- Stiffens an upright steel wall against leaning forward. The wall carries the bearing of a swinging plate, against which film is welded.
- Datum: the wall's front face and the top of the deck it is welded to. The wall is 385 mm wide, 156 mm high and 9.5 mm thick; the deck reaches 42 mm in front of it.
- The bearing housing, 100.6 mm across, stands on the wall's front with its axis 106 mm above the deck. One gusset goes on each side, centred 66 mm from that axis.
- The swinging plate moves in a plane 63 mm in front of the wall.
- Load: 225 N forward, 521 mm above the deck, at every weld.
- Wall and deck are mild steel.
- Number needed: 60 a year.

The push makes 225 N x 0.521 m = 117 N m at the deck. The wall could carry that, but as a plain plate it would lean enough to move the welding point by about 0.9 mm. Two upright ribs across the bend cure this more cheaply than a thicker wall.

Each gusset is a flat laser-cut piece of 9.53 mm S235, welded to wall and deck and coated with them. Its foot reaches 38 mm forward, which stays on the deck and leaves 25 mm to the swinging plate. It is 146 mm high, 10 mm short of the wall's top, so it supports the wall past the height of the bearing.

The front edge slopes from a 15 mm upright nose at the foot to a 12 mm wide top, because the bending moment is greatest at the deck. At 9.53 mm thick, the gusset clears the bearing housing by 11 mm.

The part in build123d (millimetres):

```python
"""Bracket gusset, drawn lying flat: x runs forward from the wall's front face, y up from the deck's top, and z through the thickness."""

from build123d import *

T10 = 9.53
T19 = 19.05
STAND_H = 400
STAND_TOP = STAND_H + T19
BRACKET_TOP = 575


def outline(*corners, mode=Mode.ADD):
    """A polygon in the open sketch; a corner (x, y, r) is rounded."""
    face = Face(Wire.make_polygon([c[:2] for c in corners]))
    for x, y, r in (c for c in corners if len(c) == 3):
        face = face.fillet_2d(r, [face.vertices().sort_by_distance((x, y, 0))[0]])
    add(face, mode=mode)


with BuildPart() as gusset:
    with BuildSketch():
        outline((0, 0), (38, 0), (38, 15), (12, BRACKET_TOP - STAND_TOP - 10), (0, BRACKET_TOP - STAND_TOP - 10))
    extrude(amount=T10)

result = gusset.part
```
